- Closes the hole through which a breaker's live adjusting screw is set at the works. It is pushed in once, by hand, after calibration, and must stay in.
- Datum: the hole's rear edge on the outer face.
- The hole is 3.2 mm long, measured level from rear to front, and 3.6 mm wide. It goes straight down through a wall 1.2 mm thick that rises at 45° toward the front.
- A ledge 3.3 mm below the datum stops the plug. A slot for the screw crosses the ledge over the hole's whole width, from 0.95 to 3.65 mm in front of the datum. The screw stands in this slot, with its top 0.9 mm below the top of the ledge.
- The wall is split along the middle of the hole's width, so the two halves may stand slightly apart.
- Nothing may stick out of the sloping face.
- Indoor use; 500,000 a year.

A hard plug would need close limits on a hole that is split between two mouldings. TPE gives way, so I make the plug 0.1 mm larger than the hole on every side, 3.4 by 3.8 mm, and it closes small steps at the split.

Behind the slot it stands on a strip of the ledge only 0.65 mm wide. With that alone, its front would hang 0.9 mm above the screw, and a hard push could tip it down onto the screw. So the foot has a toe at the front, 1 mm long, 1 mm high and square underneath, which reaches over the slot and rests on another 0.65 mm of the ledge. The top follows the 45° wall and stays 0.4 mm below the outer face, measured straight down. The plug goes in toe first. Measured straight down, the wall is 1.7 mm thick, so at the hole's front edge its underside lies 3.2 − 1.7 = 1.5 mm above the datum. With the foot level with the datum, the toe slides under there with 0.5 mm to spare, and the plug is then pushed straight down. A 0.4 mm chamfer at the foot's rear edge helps it start.

Two barbs, one on each side, hold it in. They stand 0.5 mm beyond the hole's edges, just under the sloping wall, and taper toward the inside. They fold while the plug goes in and then spring out behind the wall. The plug is moulded with its parting on the middle plane, so both barbs come free without a slide.

CAD program (OpenSCAD, mm):

```openscad
// Calibration plug, drawn where it sits in the breaker: X to the front, Y up.
//
// The brief's datum lies at X 3.3, Y 72.81, and Z 0 is the middle of the hole's width.

$fn = 96;

PLAY = 0.1;
WALL = 1.2;
HEIGHT = 81;
SLOPE_X = 23.5;
SLOPE = 6.3;
CHAMFER = 10;
PORT_X = [3.3, 6.5];  // the adjuster's opening in the chamfer
PORT_W = 3.6;
PLUG_SUNK = 0.4;
NUT_Y = 66.2;
NUT_H = 2;
TRAP_TOP = NUT_Y + NUT_H + PLAY + WALL;
TOE = 1;  // length and height of the toe, which rests on the ledge in front of the screw's slot

corner = HEIGHT - (SLOPE_X - CHAMFER) * tan(SLOPE);

x0 = PORT_X[0] - PLAY;
x1 = PORT_X[1] + PLAY;
face = corner - CHAMFER - PLUG_SUNK;

under = face + PLUG_SUNK - WALL / sin(45) - PLAY;
barb_w = (PORT_W + 1) / 2;
barb_top = barb_w - 1 / tan(60);

module plug() {
    linear_extrude(PORT_W + 2 * PLAY, center = true)
        polygon([
            // the rear edge only: the toe stays square underneath
            [x0, TRAP_TOP + 0.4], [x0 + 0.4, TRAP_TOP],
            [x1 + TOE, TRAP_TOP], [x1 + TOE, TRAP_TOP + TOE], [x1, TRAP_TOP + TOE],
            [x1, face + x1 - 0.4], [x1 - 0.4, face + x1 - 0.4], [x0, face + x0]
        ]);
}

module barbs() {
    translate([x0 + 0.9, under + x0 + 0.9, 0])
        rotate([0, -90, -135])
            linear_extrude(2.5)
                polygon([[-barb_w, 0], [barb_w, 0], [barb_top, 1], [-barb_top, 1]]);
}

// Pushed into the adjuster's opening at the works, down onto the ledge (TRAP_TOP); two barbs spring out under the wall
union() {
    plug();
    barbs();
}
```
